Two jobs in our cleaning robot need a small upright on a steel plate, and I want one piece for both.

Job one, six places: hold the foot of a 6 mm plastic shell. The shell leans inward by 25 mm per metre of height. An M5 countersunk screw comes through it, square to its face, 28 mm above the plate.

Job two, eight places: stop a water tank from sliding. A foam pad, 24 wide, 30 high and 8 thick, is glued to the upright's face and must lie flat on it. The fullest tank weighs 190 kg and the robot brakes at 1.6 m/s². Double that for slosh and let one stop take it: 610 N at the pad's middle.

The plates are mild steel, 4.8 and 6.35 mm thick. Splashes of water and detergent occur. We need 2,800 a year.

An angle folded from 6.35 mm S235 serves both jobs: its foot is welded down and its leg carries either the screw or the pad. It is laser-cut and bent once, with one hole drilled and tapped. Bare S235 would rust in the splashes, so it is painted after welding, with the thread kept clear.

The pad sets the leg. With an 8 mm inside radius, and a bend of a little over 90° for the lean, the outer curve ends 14.7 mm up. The 30 mm pad therefore sits from 15 to 45 mm on the flat, and the leg is 46 high. A width of 26 mm leaves 1 mm beside the pad.

The leg leans by 0.025, as the shell does, so the shell's foot beds flat. A tapped M5 hole about 28 mm up takes the shell's screw in the full plate thickness; on the tank stops the pad simply covers it. Without this hole the bracket can't hold the shell. It is drilled 4.2 mm through the leg and tapped M5, in the middle of the width, 28 mm above the plate and square to the leaning face. The model shows it at the drill's size.

Strength: 610 N × 30 mm over 26 × 6.35² / 6 = 175 mm³ gives 105 MPa, well under the steel's 235. The foot is 32 mm long.

The model, in CadQuery:

```python
"""Shell bracket."""

import math
import cadquery as cq

P6 = 6.35
PLATE_R = 8
LEAN = 0.025
BRACKET_W = 26
BRACKET_FOOT = 32
BRACKET_H = 46
SCREW_H = 28  # the shell's M5 screw, above the plate
TAP_DRILL = {3: 2.5, 4: 3.3, 5: 4.2, 6: 5, 8: 6.8, 10: 8.5, 12: 10.2}

high = BRACKET_H
foot = BRACKET_FOOT
slant = math.hypot(1, LEAN)
inner_y = -P6 * (LEAN + slant)  # the inside corner of the bend

blank = (
    cq.Workplane("YZ")
    .polyline([
        (-foot, 0),
        (0, 0),
        (-LEAN * high, high),
        (-LEAN * high - P6 / slant, high - LEAN * P6 / slant),
        (inner_y, P6),
        (-foot, P6),
    ])
    .close()
    .extrude(BRACKET_W / 2, both=True)
    .edges("|X").edges(cq.selectors.NearestToPointSelector((0, 0, 0)))
    .fillet(PLATE_R + P6)
    .edges("|X").edges(cq.selectors.NearestToPointSelector((0, inner_y, P6)))
    .fillet(PLATE_R)
)

# square to the leaning face
screw = cq.Plane(origin=(0, -LEAN * SCREW_H, SCREW_H), xDir=(1, 0, 0), normal=(0, 1, LEAN))
# through the leg, then tapped M5
hole = cq.Workplane(screw).circle(TAP_DRILL[5] / 2).extrude(1.5 * P6, both=True)

result = blank.cut(hole)
```
